A thin cross shaft in the Moon drive of a teaching model needs a bearing at one end. It runs parallel to a flat brass plate, 7.3 mm off its face. Measured along the shaft from the mid-plane of its 12.5 mm worm wheel, the 1.95 mm journal's shoulder lies 8.15 mm out and must run against a flat face. Beyond that, the plate is free from 9.5 to 17.3 mm out, and from 4 mm below the shaft's line to 19 mm above. If a pupil holds the Moon, the bearing is pushed up or down, parallel to the plate, with about 24 N. The shaft is put in before the bearing. Yearly number: 200.

The push runs parallel to the plate, so I stand the bearing leg edge-on to it. A folded strip of 1.21 mm brass, 7 mm wide, takes 24 × 7.3 = 175 N·mm across its width at only 18 MPa, and brass makes a fair bearing for a slow steel journal.

The leg's face stands 8.2 mm from the wheel's mid-plane and leaves the shoulder 0.05 mm. The foot turns away from the wheel, so the bracket can slide on over the journal from outside. The same push tries to peel the foot off the plate, and so the foot runs up to 12 mm above the shaft's line. That sets two 1.2 mm rivets 7.5 mm apart along the push, with about 23 N of pull. The blank is laser-cut and bent once at 1 mm radius, and the 2 mm bearing is reamed after bending, so it lines up with the shaft.

The part in CadQuery (millimetres):

```python
"""Shaft bracket.

X = 0 is the mid-plane of the worm wheel, and the bracket lies out toward -X.
The shaft's line is at Y = 10.25, Z = 59.5, and the plate's face at Y = 2.96; Z points up.
"""

import cadquery as cq

BRASS = 1.21
BEND_R = 1
MODULE = 0.5
CROSS_TEETH = 23
WORM_D = 9
HEAD_FACE = 1.75
CROSS_Y, CROSS_Z, CROSS_BEARING, PIVOT_D = (CROSS_TEETH * MODULE + WORM_D) / 2, 59.5, -8.2, 2
LEG_RIVETS = [(-13.7, 60), (-13.7, 67.5)]
RIVET_D = 1.2

back, corner, half = HEAD_FACE + BRASS, BEND_R + BRASS, 3.5
bend_x = CROSS_BEARING - corner

# The bent strip, seen along the fold
strip = (
    cq.Workplane("XY", origin=(0, 0, CROSS_Z - half))
    .moveTo(bend_x - 6.6, back)
    .lineTo(bend_x, back)
    .tangentArcPoint((CROSS_BEARING, back + corner), relative=False)
    .lineTo(CROSS_BEARING, CROSS_Y)
    .lineTo(CROSS_BEARING - BRASS, CROSS_Y)
    .lineTo(CROSS_BEARING - BRASS, back + corner)
    .tangentArcPoint((bend_x, back + BRASS), relative=False)
    .lineTo(bend_x - 6.6, back + BRASS)
    .close()
    .extrude(2 * half)
)

# The foot runs on past the fold
foot = (
    cq.Workplane("XZ", origin=(bend_x, back, CROSS_Z))
    .moveTo(-6.6, half)
    .rect(6.6 - 1, 12 - half, centered=False)
    .extrude(-BRASS)
)

# Round end of the upright, and its pivot hole
bearing = cq.Workplane("YZ", origin=(CROSS_BEARING, CROSS_Y, CROSS_Z))
end = bearing.moveTo(0, -half).threePointArc((half, 0), (0, half)).close().extrude(-BRASS)
pivot = bearing.circle(PIVOT_D / 2).extrude(-BRASS)

rivets = (
    cq.Workplane("XZ", origin=(0, back, 0))
    .pushPoints(LEG_RIVETS)
    .circle((RIVET_D + 0.1) / 2)
    .extrude(-BRASS)
)

result = strip.union(foot).union(end).cut(pivot).cut(rivets)
```
